For the mop drive of a floor robot we need the driving member of a right-hand worm stage. The wheel is nylon: 39 teeth, normal module 0.8, 20 degrees, 7 wide, its teeth leaning 11.5 degrees. The axes are 19.92 apart and the ratio is 19.5:1.

Measure along the axis from the point nearest the wheel's axis, positive toward the motor. The motor's face is at +20 and its 2.3 mm shaft ends at −4. A 4 × 9 × 4 ball bearing at −8 to −12 supports the free end and takes the thrust. The housing leaves 11.2 across down to −6.6, then 7.4 as far as the bearing.

The mop turns at up to 302 rpm and peaks at 0.32 N m, which gives 20 N of thrust. The box is greased. 120,000 a year.

39 teeth and 19.5:1 mean two starts. They also help: at a friction of 0.07 the lead angle of 11.5 degrees gives about 70 % efficiency, where one start on the same diameter would give under 60.

The wheel's pitch radius is 15.92, so the worm's pitch diameter is 8. Its thread is 9.6 across and 12 long. The wheel's tooth count sets the length needed: by the usual rule 2 × 0.816 × √(39 + 1) = 10.3.

Speed at the worm is nearly 5,900 rpm, so run-out matters. Free-cutting brass lets bore, thread and journal be turned in one chucking, true to each other, and it slides well on nylon.

The bore is reamed to 2.28 for a light press on the shaft, 10.5 deep, so the shaft ends 0.5 before the reamed part does. The drilled tip stops just before the neck, which stays solid.

The neck is 5.4 across. Its shoulder pushes on the bearing's inner ring and passes the thrust on; the journal beyond it is 4.001 to 4.006 (k5), a light press, and the program builds it at the middle, 4.0035. In a bearing's bore of 3.992 to 4.000 a journal of 4.01 would grip by 0.010 to 0.018, and that can use up the 0.002 to 0.013 of clearance inside the bearing. At k5 the grip is 0.001 to 0.014. In the middle it is 0.0075, as much as the middling clearance, and the inner ring's race grows by less than the grip, so some clearance is left. A tight pair can still use it up in a bearing that has little.

CAD program (build123d, mm):

```python
"""Worm. Module 0.8, two starts, right hand; along z, with a groove centred on +x at z = 0. The motor's shaft goes in at +z."""

import math
from build123d import *

def cos(angle):
    return math.cos(math.radians(angle))


def tan(angle):
    return math.tan(math.radians(angle))


DRAFT = 1
WORM_M = 0.8
WORM_PITCH_D = 8
WORM_STARTS = 2
WORM_ANGLE = math.degrees(math.asin(WORM_STARTS * WORM_M / WORM_PITCH_D))   # 11.5 degrees: 70 % efficient in grease
AXIAL_M = WORM_M / cos(WORM_ANGLE)


def outline(*corners):
    """A polygon; a third number rounds that corner."""
    if sum(a[0] * b[1] - a[1] * b[0] for a, b in zip(corners, corners[1:] + corners[:1])) < 0:
        corners = corners[::-1]
    with BuildSketch() as s:
        Polygon(*[c[:2] for c in corners], align=None)
        for c in corners:
            if len(c) > 2:
                fillet(s.vertices().sort_by_distance((*c[:2], 0))[0], c[2])
    return s.sketch


def coved(solid, z0, z1, r):
    """The solid that stands on z0 and reaches to z1, with a fillet of radius r round its root."""
    if not r:
        return solid
    ground = Solid.make_box(999, 999, 2, Plane((-500, -500, z0 - 2 * (z1 > z0))))
    joined = solid.fuse(ground)
    roots = [edge for edge in joined.edges().filter_by_position(Axis.Z, z0 - 0.01, z0 + 0.01) if edge.length < 990]
    return joined.fillet(r, roots).cut(ground)


def cones(points, d, z0, z1, draft):
    start = [Plane((*p, z0), x_dir=(1, 0, 0), z_dir=(0, 0, z1 - z0)) for p in points]
    h = abs(z1 - z0)
    return [Solid.make_cone(d / 2, d / 2 - h * tan(draft), h, s) if draft else Solid.make_cylinder(d / 2, h, s) for s in start]


def posts(points, d, z0, z1, draft=DRAFT, on=Plane.XY, root=0):
    add([on * coved(c, z0, z1, root) for c in cones(points, d, z0, z1, draft)])


def holes(points, d, z0, z1, draft=0, lead=0, on=Plane.XY):
    """Holes of diameter d at z0; lead is the chamfer at that mouth."""
    h, way = abs(z1 - z0), math.copysign(1, z1 - z0)
    mouth = [(d / 2 + lead, z0), (d / 2 - lead * tan(draft), z0 + way * lead)] if lead else [(d / 2, z0)]
    drill = turned((0, z0), *mouth, (d / 2 - h * tan(draft), z1), (0, z1))
    add([on * (Pos(*at) * drill) for at in points], mode=Mode.SUBTRACT)


def turned(*corners, arc=360, start=0, at=(0, 0)):
    """A profile (radius, z) revolved about an upright axis."""
    face = Plane.XZ * outline(*corners).face()
    return Pos(*at) * Rot(0, 0, start) * Solid.revolve(face, arc, Axis.Z)


O = [(0, 0)]
WORM_LEAD, WORM_LENGTH = math.pi * AXIAL_M * WORM_STARTS, 12
WORM_BEARING, WORM_NOSE = (4, 9, 4), -8      # a 684 carries the worm's free end from here on, and takes its thrust
WORM_END = WORM_NOSE - WORM_BEARING[2]
WORM_BORE, WORM_REAMED, WORM_DRILL, WORM_DRILLED = 2.28, 10.5, 2.2, 11.2
WORM_NECK, WORM_JOURNAL = 5.4, WORM_BEARING[0] + 0.0035   # the journal is k5 in the 684: the middle of 4.001 to 4.006

tip, root, h = WORM_PITCH_D / 2 + WORM_M, WORM_PITCH_D / 2 - 1.25 * WORM_M, WORM_LENGTH / 2
half = lambda r: WORM_LEAD / WORM_STARTS / 4 + (r - WORM_PITCH_D / 2) * tan(20)
groove = Plane.XZ * outline((root, -half(root)), (tip + 0.2, -half(tip + 0.2)), (tip + 0.2, half(tip + 0.2)), (root, half(root))).face()
turn = Solid.sweep(groove, Edge.make_helix(WORM_LEAD, WORM_LEAD, WORM_PITCH_D / 2), is_frenet=True)
with BuildPart() as p:
    add(Rot(0, 0, 100) * Solid.make_cylinder(tip, 2 * h, Plane.XY.offset(-h)))
    for k in range(-2 * WORM_STARTS, 2 * WORM_STARTS - 1):
        add(Pos(0, 0, k * WORM_LEAD / WORM_STARTS) * turn, mode=Mode.SUBTRACT)
    posts(O, WORM_NECK, -h, WORM_NOSE, 0)
    posts(O, WORM_JOURNAL, WORM_NOSE, WORM_END, 0)
    holes(O, WORM_BORE, h, h - WORM_REAMED, lead=0.3)
    add(turned((0, h), (WORM_DRILL / 2, h), (WORM_DRILL / 2, h - WORM_DRILLED), (0, h - WORM_DRILLED - WORM_DRILL / 2 / tan(59))), mode=Mode.SUBTRACT)

result = p.part
```
